Design the orange body shell of a toy robot, 200,000 a year. Origin on the paper under its middle; x left, y to the tail, z up; mm.

- Base: seam z 13.3, 42 wide in front and 45 at the rear, y −26 to 39; screws come up through seats at (±18.2, 34), z 13.3, and (±12.2, −30), z 12.1. Its front wall rises to z 19.9 from x ±6.5 to ±16.7; its sides have notches 8.8 wide at y −11.2, down to z 10.4.
- Arms: rings 5.8 high, bore 4.5, turn on this shell about (±12.2, −30), centred at z 16.8. A 4 × 1.5 O-ring under each, squeezed by 0.3, presses it up so that it holds its pose.
- Chest plate: bell about (0, −2), radius 17.5 at z 25.5, 11.1 at z 42.7; screws at (±13.6, 4.5), seat z 26.8.
- Head: above z 44.1.
- Back bin: screws at (±13, 26.8), seat z 33, and (±13, 33.7), seat z 24.
- Pods: inner face through (±22.2, −11.2, 14.2), toe 2°, camber 3°, pitch 3.2°; two screws 44.5 apart, seats 4.8 outboard.

A leaning child makes the gear cover push up 21 N at (±19.3, 16), z 18.4. It gets dropped.

So many neighbours meet here that one moulding should locate them all. ABS survives falls and is coloured right through. The shell has 1.4 mm walls and draws upward from the seam.

A dome surrounds the chest plate, and the edge of its opening clears the plate by 0.1 mm. Behind it a deck at z 24 and a stand at z 33 form the bin's two seats.

Each arm turns on a 4.4 mm post that hangs from a cap. The post runs down to z 12.1, where the base's screw enters it, so it is held at both ends. Crossed ribs on the post give the arm's ring its upper seat.

The pods' bosses stand out sideways, along toe and camber, so they need slides in the mould. Two webs stand behind each front boss, and ribs on the skirt stop 0.1 mm short of the pod's face to take its roll. One more web on each side ends 0.1 mm above the gear cover at y 16 and takes the 21 N into the shell.

A fall starts cracks at sharp roots. The arms' posts with their ribs, the rear screws' bosses and the webs over the gear cover therefore meet the level ceilings of caps and deck with radii of 0.4 mm. The other roots, of the chest's and pods' bosses, of the webs behind the pods and wherever a web or boss meets a side wall, lie on leaning or curved walls, and the program leaves them sharp. In the mould they are outside edges of core and slides, so the drawing has the toolmaker round them to 0.4 mm before the first shot. The pods clear these radii, as their faces stand 0.65 mm off the skirt.

CAD program (build123d, mm):

```python
"""Torso."""

from functools import cache
from math import atan2, cos, degrees, hypot, radians, sin, sqrt, tan
from build123d import *

WALL = 1.4
THIN = 1.2  # inner walls and small pieces
DRAFT = 1
FINE_DRAFT = 0.5  # ribs, bosses and bores
SHUT_OFF = 3  # slots in a wall, where the mould's halves close on each other
GAP = 0.1  # between mouldings that fit into each other
COVE_R, RIB_COVE_R = 0.6, 0.4  # inside corners between walls, and at the roots of ribs and bosses; roots on leaning or curved walls are drawn sharp, and rounded in the mould
PILOT_D, PASS_D, BOSS_D = 1.6, 2.3, 4.2
WELL_D = 4.4
WELL_FLOOR = 1.3
SPIGOT = 1.2
PILOT_DEPTH = 5.6
NECK_Y = -2
BELL = [(17.5, 25.5), (16, 30.3), (15, 34.1), (13.7, 38.5), (12.5, 41.2), (11.1, 42.7)]
COLLAR_R, COLLAR_TOP = 10.7, 44.3
CHEST_SCREW = (13.6, 4.5)
SEAM_Z, SKIRT_TOP, DECK_TOP, STAND_TOP = 13.3, 19.5, 24, 33
HULL_FRONT, HULL_HALF, HULL_REAR, HULL_FRONT_R, HULL_CORNER_R, HULL_EDGE_R, HULL_DRAFT = -26.2, 21.6, 39.2, 30, 6, 3, 3
DOME = [(21.2, 16), (20.9, 20), (19.9, 27), (18.8, 34), (17.2, 39), (15.3, 42), (12.6, 43.4)]
STAND_HALF, STAND_Y = 17.5, (3, 31)
STAND_COVE_R = 0.5  # where it rises from the deck
NECKLINE_AT, NECKLINE_TILT = (0, -7.1, 38.5), 44  # the bevel round the chest plate
NECKLINE_INNER, NECKLINE_OUTER, NECKLINE_DEPTH = (10.4, 15), (37, 51), 12
ARM_X, ARM_Y, ARM_Z = 12.2, -30, 16.8
CAP_R, CAP_X, CAP_Z, CAP_ROOT_Y, CAP_CHAMFER = 5.9, (6.4, 16.5), (20, 24), -12, 0.7
SHOULDER_X = (6.5, 16.7)
POST_D, POST_RIB = 4.4, 3.8
RING_CORD = 1.5
RING_SQUEEZE = 0.3
REAR_SCREW = (18.2, 34)
GUSSET_X, GUSSET_SPREAD = 17.3, 1.4  # behind the pods' front bosses
BIN_Y = 24.5
BIN_SCREW_X = 13
BIN_BOSS_Y = 2.3
BIN_LEG_Y = 9.2
BIN_MOUNTS = [(BIN_Y + BIN_BOSS_Y, STAND_TOP), (BIN_Y + BIN_LEG_Y, DECK_TOP)]
POD_AT, POD_TOE, POD_CAMBER, POD_PITCH = (22.2, -11.2, 14.2), 2, 3, 3.2
POD_SPAN = 44.5
POD_SEAT = 4.8
HUBS = [(0, 15, 7.4, 14.5), (POD_SPAN, 10.6, WELL_D + 0.2, -11)]  # place, outside, bore, length of its spoke
POD_BOSS_D, POD_BOSS_ROOTS, POD_BOSS_DRAFT = 4.8, (-1, -1.7), 4.2  # the draft takes in the pods' toe and camber
POD_TAB, POD_TAB_FOOT = 8.4, 10.6  # the skirt reaches down behind the front boss
UPPER_RESTS = (21, 35)
REST_W = 2
REST_TOP = 23.4
POD_RIB_Y = 6.5
ROOT_H = 5.8
RING_Z = ARM_Z - ROOT_H / 2 - RING_CORD + RING_SQUEEZE
POST_FOOT = RING_Z - 0.6
MODULE = 0.3
AXLE_TEETH, PINION_TEETH, WORM_WHEEL_TEETH = 28, 15, 27
TYRE_D = 14
AXLE_Y, AXLE_Z, GEAR_ANGLE = 16, TYRE_D / 2, 137  # the wheels' gears set the height of the gear cover
GEAR_CENTRES = MODULE * (AXLE_TEETH + PINION_TEETH) / 2
GEAR_Z = AXLE_Z + GEAR_CENTRES * sin(radians(GEAR_ANGLE))
WORM_PITCH_D = 3.6
MOTOR_Z = GEAR_Z + (MODULE * WORM_WHEEL_TEETH + WORM_PITCH_D) / 2
OUTER_SEAT_X = 18.6
SIDES = (1, -1)  # left, right
LOW = (Align.CENTER, Align.CENTER, Align.MIN)


def both(shape):
    """A feature and its mirror image on the other side."""
    return [shape, shape.mirror(Plane.YZ)]


def grown(sketch, zs, draft):
    """A sketch grown from height zs[0] to zs[1], up or down, narrowing by the draft."""
    with BuildPart() as feature:
        extrude(sketch, amount=abs(zs[1] - zs[0]), dir=(0, 0, 1), taper=draft)
    solid = feature.part if zs[1] > zs[0] else feature.part.mirror(Plane.XY)
    return Pos(Z=zs[0]) * solid


def rib(xs, ys, zs, draft=FINE_DRAFT):
    with BuildSketch() as foot:
        with Locations((sum(xs) / 2, sum(ys) / 2)):
            Rectangle(abs(xs[1] - xs[0]), abs(ys[1] - ys[0]))
    return grown(foot.sketch, zs, draft)


def boss(at, d, zs, draft=FINE_DRAFT):
    """A round boss, or the core pin of a hole, d across at zs[0]."""
    height = abs(zs[1] - zs[0])
    with BuildPart() as feature:
        with Locations(Plane((*at, zs[0]), x_dir=(1, 0, 0), z_dir=(0, 0, zs[1] - zs[0]))):
            if draft:
                Cone(d / 2, d / 2 - height * tan(radians(draft)), height, align=LOW)
            else:
                Cylinder(d / 2, height, align=LOW)
    return feature.part


def hole(at, d, zs):
    return boss(at, d, zs, 0)


def pilot(at, zs, draft=FINE_DRAFT):
    """The cored hole in which a screw forms its thread: PILOT_D across, 2 mm under its mouth at zs[0]."""
    return boss(at, PILOT_D + 4 * tan(radians(draft)), zs, draft)


def coved(room, way=1, r=COVE_R):
    """A hollow with all its corners rounded but for its mouth; its closed end lies up (way 1) or down (-1)."""
    mouth = room.faces().sort_by(Axis.Z)[0 if way > 0 else -1].edges()
    return room.fillet(r, [edge for edge in room.edges() if edge not in mouth])


def rooted(feature, z, way=1, r=RIB_COVE_R):
    """A rib or boss that stands on (way 1) or hangs under (-1) a wall's face at height z, with its root rounded into a patch of that wall."""
    box = feature.bounding_box()
    patch = rib(around(box.center().X, box.size.X / 2 + r + GAP), around(box.center().Y, box.size.Y / 2 + r + GAP), (z, z - way * THIN / 2), 0)
    with BuildPart() as root:
        add([feature, patch])
        face = max((f for f in root.faces().filter_by(Plane.XY) if abs(f.center().Z - z) < 0.01), key=lambda f: f.bounding_box().diagonal)
        fillet([edge for wire in face.inner_wires() for edge in wire.edges()], r)
    return root.part


def around(middle, half):
    return middle - half, middle + half


def turned(profile, inset, foot, top):
    """A dome about the neck's axis through (radius, z) points, thinner by inset, from z = foot to its flat top."""
    curve = Edge.make_spline(profile)
    points = [curve @ (k / 10) + (curve % (k / 10)).rotate(Axis.Z, 90) * inset for k in range(11)]
    with BuildPart() as dome:
        with BuildSketch(Plane.XZ.offset(-NECK_Y)):
            with BuildLine():
                Spline(points)
                Polyline(points[-1], (0, top), (0, foot), (points[0].X + 0.02 * (points[0].Y - foot), foot), points[0])
            make_face()
        revolve(axis=Axis((0, NECK_Y, 0), (0, 0, 1)))
    return dome.part.rotate(Axis((0, NECK_Y, 0), (0, 0, 1)), 90)


@cache
def bell_body(inset=0):
    """The chest plate's bell with its collar, solid, thinner by inset."""
    with BuildPart() as body:
        add(turned(BELL, inset, BELL[0][1] - 1, BELL[-1][1] - inset))
        add(boss((0, NECK_Y), 2 * (COLLAR_R - inset), (BELL[-1][1] - 3, COLLAR_TOP - inset), DRAFT))
    return body.part


def hull_plan(inset=0, chin=0):
    """The outline of skirt and base from above; chin draws its front back."""
    half, front, rear, r = HULL_HALF - inset, HULL_FRONT + inset + chin, HULL_REAR - inset, HULL_FRONT_R - inset
    corner = front + r - sqrt(r**2 - half**2)
    half, wide = (half + (y - POD_AT[1]) * tan(radians(POD_TOE)) for y in (corner, rear))
    with BuildSketch() as plan:
        with BuildLine():
            ThreePointArc((-half, corner), (0, front), (half, corner))
            Polyline((half, corner), (wide, rear), (-wide, rear), (-half, corner))
        make_face()
        fillet(plan.vertices(), HULL_CORNER_R - inset)
    return plan.sketch


def cap_plan(inset=0):
    with BuildSketch() as plan:
        with Locations((ARM_X, ARM_Y)):
            Circle(CAP_R - inset)
        with Locations((CAP_X[0] + inset, ARM_Y)):
            Rectangle(CAP_X[1] - CAP_X[0] - 2 * inset, CAP_ROOT_Y - ARM_Y, align=Align.MIN)
    return plan.sketch


def neckline(depth):
    """The shallow funnel that bevels the torso round the chest plate."""
    plane = Plane(NECKLINE_AT, x_dir=(1, 0, 0), z_dir=(0, -sin(radians(NECKLINE_TILT)), cos(radians(NECKLINE_TILT)))).offset(-depth)
    with BuildPart() as funnel:
        for height, axes in ((0, NECKLINE_INNER), (NECKLINE_DEPTH, NECKLINE_OUTER)):
            with BuildSketch(plane.offset(height)):
                Ellipse(*axes)
        loft()
    return funnel.part


@cache
def torso_body(inset=0):
    """Skirt, deck, dome, stand and arm caps, thinner by inset."""
    def rounded(solid, radius):
        return solid.fillet(radius, solid.faces().sort_by(Axis.Z)[-1].edges())

    deck = rounded(grown(hull_plan(inset), (SEAM_Z, DECK_TOP - inset), HULL_DRAFT), HULL_EDGE_R - inset)
    skirt = rounded(grown(hull_plan(inset), (SEAM_Z, SKIRT_TOP - inset), HULL_DRAFT), HULL_EDGE_R - inset)
    with BuildPart() as body:
        add(skirt)
        add(deck & rib((-30, 30), (NECK_Y + 2 + inset, 50), (SEAM_Z, STAND_TOP), HULL_DRAFT))
        add(turned(DOME, inset, DOME[0][1] - 0.5, DOME[-1][1] - inset))
        stand = rib((inset - STAND_HALF, STAND_HALF - inset), (STAND_Y[0], STAND_Y[1] - inset), (DECK_TOP - 3, STAND_TOP - inset), DRAFT)
        add(coved(stand) if inset else rooted(stand, DECK_TOP, r=STAND_COVE_R))
        add(neckline(inset), mode=Mode.SUBTRACT)
        bevel = CAP_Z[1] - max(CAP_CHAMFER, inset)
        cap = grown(cap_plan(inset), (CAP_Z[0], bevel), 0)
        if inset < CAP_CHAMFER:
            add([*both(cap), *both(grown(cap_plan(inset), (bevel, CAP_Z[1] - inset), 45))])
        else:
            add(both(rounded(cap, COVE_R)))
    return body.part


def shoulder_gaps():
    """The skirt is cut away under the caps."""
    return both(rib(SHOULDER_X, (ARM_Y, CAP_ROOT_Y), (CAP_Z[0], SEAM_Z - 1), -SHUT_OFF))


def pod_place(side):
    toe, camber, pitch = (radians(a) for a in (POD_TOE, POD_CAMBER, POD_PITCH))
    outward = Vector(side, -tan(toe), tan(camber)).normalized()
    along = Vector(side * tan(toe), 1, tan(pitch))
    return Plane((side * POD_AT[0], *POD_AT[1:]), x_dir=along - outward * along.dot(outward), z_dir=outward).location


def pod_face(x, y):
    """Where a point of the left pod's inner face lies."""
    return (pod_place(1) * Pos(x, y)).position


def pod_tab(grow, zs, draft):
    return rib((HULL_HALF - WALL - 10 * grow, HULL_HALF + 10 * grow), (POD_AT[1] - POD_TAB / 2 - grow, POD_AT[1] + POD_TAB / 2 + grow), zs, draft)


def pod_pilot(depth=PILOT_DEPTH - 0.3):
    """A pilot along the left pod's screws, eased toward its mouth on the one side that its pin needs to draw out along X."""
    lean = Plane(pod_place(1)).to_local_coords(pod_face(0, 0) + (1, 0, 0))
    with BuildPart() as pin:
        for z, eased in ((-depth, 0.02), (0, depth * hypot(lean.X, lean.Y))):
            with BuildSketch(Plane.XY.offset(z).rotated((0, 0, degrees(atan2(lean.Y, lean.X))))):
                with Locations((eased / 2, 0)):
                    SlotCenterToCenter(eased, PILOT_D + (2 * z + depth) * tan(radians(FINE_DRAFT)))
        loft(ruled=True)
    return pin.part


def upper_rest(x):
    """A rib on the skirt, just clear of the pod's inner face."""
    y = pod_face(x, POD_RIB_Y).Y
    return rib((HULL_HALF - 3, HULL_HALF + 4), (y - REST_W / 2, y + REST_W / 2), (SEAM_Z, REST_TOP)).split(Plane(pod_place(1)).offset(-GAP), Keep.BOTTOM)


@cache
def make_torso():
    def hung(feature):
        """A feature rooted under the level ceiling that caps and deck share; its patch is sunk a little into the wall."""
        return rooted(feature, DECK_TOP - WALL + 0.01, -1)

    chest_seat, ceiling = BELL[0][1] + WELL_FLOOR, CAP_Z[1] - WALL / 2
    chest_bosses = both(boss(CHEST_SCREW, BOSS_D - GAP, (chest_seat, COLLAR_TOP), -FINE_DRAFT))
    with BuildPart() as room:
        add(torso_body(WALL))
        add([*chest_bosses, *both(hung(boss(REAR_SCREW, BOSS_D - GAP, (SEAM_Z, DECK_TOP), -FINE_DRAFT)))], mode=Mode.SUBTRACT)
        add(both(boss([c + 1.2 for c in REAR_SCREW], BOSS_D, (SEAM_Z + SPIGOT + 0.3, DECK_TOP), -DRAFT)), mode=Mode.SUBTRACT)  # ties the boss into the corner
        gussets = [(GUSSET_X, POD_AT[1] + way * GUSSET_SPREAD, SEAM_Z + 2 * GAP) for way in SIDES]
        over_cover = rib((OUTER_SEAT_X - 1, 30), around(AXLE_Y, 0.5), (MOTOR_Z + THIN + GAP, STAND_TOP - 3), -FINE_DRAFT)  # backs the gear cover where it pushes up
        add([web for x, y, z in gussets for web in both(rib((x, 30), (y - 0.5, y + 0.5), (z, STAND_TOP - 3), -FINE_DRAFT))], mode=Mode.SUBTRACT)
        add(both(hung(over_cover)), mode=Mode.SUBTRACT)
    with BuildPart() as torso:
        add(torso_body())
        add([rest for x in UPPER_RESTS for rest in both(upper_rest(x))])
        add(room.part, mode=Mode.SUBTRACT)
        add(both(pod_tab(0, (SEAM_Z, POD_TAB_FOOT), DRAFT)))
        add(bell_body(-GAP) - chest_bosses, mode=Mode.SUBTRACT)
        add(shoulder_gaps(), mode=Mode.SUBTRACT)
        post = boss((ARM_X, ARM_Y), POST_D, (ceiling, POST_FOOT))
        add(both(hung(post.chamfer(0.3, None, post.faces().sort_by(Axis.Z)[0].edges()))))
        for along in ((0.5, POST_RIB), (POST_RIB, 0.5)):  # crossed ribs against which the friction ring presses the arm
            add(both(hung(rib((ARM_X - along[0], ARM_X + along[0]), (ARM_Y - along[1], ARM_Y + along[1]), (ceiling, ARM_Z + ROOT_H / 2)))))
        add(both(pilot((ARM_X, ARM_Y), (POST_FOOT, POST_FOOT + 9))), mode=Mode.SUBTRACT)
        add(both(pilot(REAR_SCREW, (SEAM_Z, SEAM_Z + 8))), mode=Mode.SUBTRACT)
        add(both(pilot(CHEST_SCREW, (chest_seat, chest_seat + 10.5))), mode=Mode.SUBTRACT)
        add([cut for y, z in BIN_MOUNTS for cut in both(hole((BIN_SCREW_X, y), PASS_D, (z - 2, z)))], mode=Mode.SUBTRACT)
        for (x, *_), root in zip(HUBS, POD_BOSS_ROOTS):
            add(both(pod_place(1) * boss((x, 0), POD_BOSS_D, (POD_SEAT, root), -POD_BOSS_DRAFT)))
            add(both(pod_place(1) * Pos(x, 0, POD_SEAT) * pod_pilot()), mode=Mode.SUBTRACT)
    return torso.part


result = make_torso()
```
